Mechanical end stop for a robot's elbow. Datum: the joint's axis on the lower arm's top deck; the part's centre line runs out radially, mm.
- The deck is 10 thick, aluminium, and may be drilled.
- Two bolt heads, Ø13, hang from the turning flange at radius 75.5, 4 to 12 above the deck.
- At 153.5° of travel either way, a head's centre is 20.7° from the centre line. First touch must come there, on a soft pad.
- The pads are separate, 14 × 8 × 8 high, one for each direction. Each may give 3 before steel takes over, and must not be squeezed out.
- Room: outside radius 68, under 12 high.
- Load on steel: 210 N m, or 2780 N at the bolt.
- 800 a year, one per robot.

2780 N on a small block 11 mm high calls for steel. C45 flat bar is milled and blackened.

In plan the block is a wedge 21 mm long, from radius 69.5 to 90.5, with its ends on radii 13.5° each side. A bolt head therefore meets each end squarely. Below a 3 mm lip the ends are cut back by 5 mm. An 8 mm pad sits in each rebate and stands out 3 mm, shut in between lip and deck. Once it is squeezed flush, the head lands on the lip, which lies 8 to 11 mm above the deck and so within the head's height.

A Ø8 dowel hole takes the blow: 2780 N over 50 mm² is 55 MPa of shear in the pin. Two M6 screws, with heads sunk 6.5 mm, hold the block down. At 11 mm high it clears the flange by 1 mm.

CAD program (CadQuery, mm):

```python
"""Elbow stop. The origin lies on the deck, 80 mm out from the joint's axis; x runs outward along the centre line, z up."""

import math
import cadquery as cq

M6_CLEAR, M6_COUNTERBORE = 6.6, 11


def both_sides(*points):
    return [(x, side * y) for x, y in points for side in (1, -1)]


def tan(angle):
    return math.tan(math.radians(angle))


STOP_RADIUS, STOP_LENGTH, STOP_HEIGHT = 80, 21, 11
STOP_SPAN = 13.5
STOP_CORNER = 1
STOP_SCREWS = both_sides((3.5, 8))
STOP_HEADS = 6.5
STOP_DOWEL = [(-4.5, 0)]
STOP_DOWEL_D = 8
STOP_PAD_T = 8
STOP_LIP, STOP_STROKE = 3, 3  # each pad is shut in between the lip and the arm, and stands out by its stroke


def stop_outline(rebate=0):
    ends = [(x, (STOP_RADIUS + x) * tan(STOP_SPAN) - rebate / math.cos(math.radians(STOP_SPAN))) for x in (STOP_LENGTH / 2, -STOP_LENGTH / 2)]
    points = ends + [(x, -y) for x, y in ends[::-1]]
    return cq.Sketch().polygon(points + points[:1]).vertices().fillet(STOP_CORNER)


lip = (
    cq.Workplane("XY")
    .workplane(offset=STOP_HEIGHT - STOP_LIP)
    .placeSketch(stop_outline())
    .extrude(STOP_LIP)
)

result = (
    cq.Workplane("XY")
    .placeSketch(stop_outline(STOP_PAD_T - STOP_STROKE))
    .extrude(STOP_HEIGHT - STOP_LIP)
    .union(lip)
    .faces(">Z")
    .workplane(origin=(0, 0, 0))
    .pushPoints(STOP_SCREWS)
    .cboreHole(M6_CLEAR, M6_COUNTERBORE, STOP_HEADS)
    .faces(">Z")
    .workplane(origin=(0, 0, 0))
    .pushPoints(STOP_DOWEL)
    .hole(STOP_DOWEL_D - 0.02)
)
```
